Design an idle roller for the running gear of an underwater pool cleaner. The same piece has two jobs: in some places it guides the 20.4 mm wide centre band of a rubber track, and elsewhere it presses on the back of a 9 mm toothed belt, whose middle lies 5.5 mm to one side of the roller's middle. Both run at a radius of 11 mm and have to be kept from wandering off. The roller turns on a fixed ASA journal, which tapers from 13.7 mm at a collar to 13.2 mm at its tip, between that collar and a rib that are 27 mm apart. The belt presses hardest, with 104 N at about 105 rpm; the track turns the roller at up to about 160 rpm. Pool water, with some grit, is the only lubricant. Each machine has twelve, so 72,000 are needed a year.

Acetal slides well on ASA in water and needs no separate bush, which matters at twelve to a machine. The bore is narrowest in the middle, so under the offset belt the roller rests on only one half of it, 13 mm long, and the mean pressure is 104 N / (14 × 13 mm) = 0.57 MPa. The belt's middle lies 1 mm from the middle of that half, which raises the pressure to 0.57 × (1 + 6 × 1 / 13) = 0.83 MPa at one end of it, still a light load at 0.08 m/s.

The roller is 26 mm long, which leaves 1 mm of end play. Its running surface is 22 mm across and 21 mm wide, so the track's band has 0.3 mm on each side and the offset belt, which reaches 10 mm from the middle, also fits. Flanges stand 2 mm above it, and their inner faces lean outward a little to lead the band in.

Flanges at both ends would lock the roller in a mould that opened along its axis, so it is split along the axis instead. A slide from each end cores the bore. The bore is 14 mm in the middle and 14.3 mm at the ends, which lets both cores draw.

The part in FreeCAD (millimetres):

```python
"""Guide roller."""

import FreeCAD as App
import Part
from FreeCAD import Vector

TRACK_W = 28
RIM_W = 3.5
GUIDE_R, GUIDE_L, GUIDE_BORE, GUIDE_FLANGE_H = 11, 26, 14, 2

groove, end, flange = TRACK_W / 2 - RIM_W, GUIDE_L / 2, GUIDE_R + GUIDE_FLANGE_H
half = [(GUIDE_BORE / 2, 0), (GUIDE_BORE / 2 + 0.15, end), (9.5, end), (9.5, groove + 2.1), (flange, groove + 1.9), (flange, groove + 0.2), (GUIDE_R, groove)]
points = [Vector(r, y, 0) for r, y in half + [(r, -y) for r, y in half[:0:-1]]]
profile = Part.Face(Part.makePolygon(points + [points[0]]))
roller = profile.revolve(Vector(0, 0, 0), Vector(0, 1, 0), 360)

result = roller
Part.show(result)
```
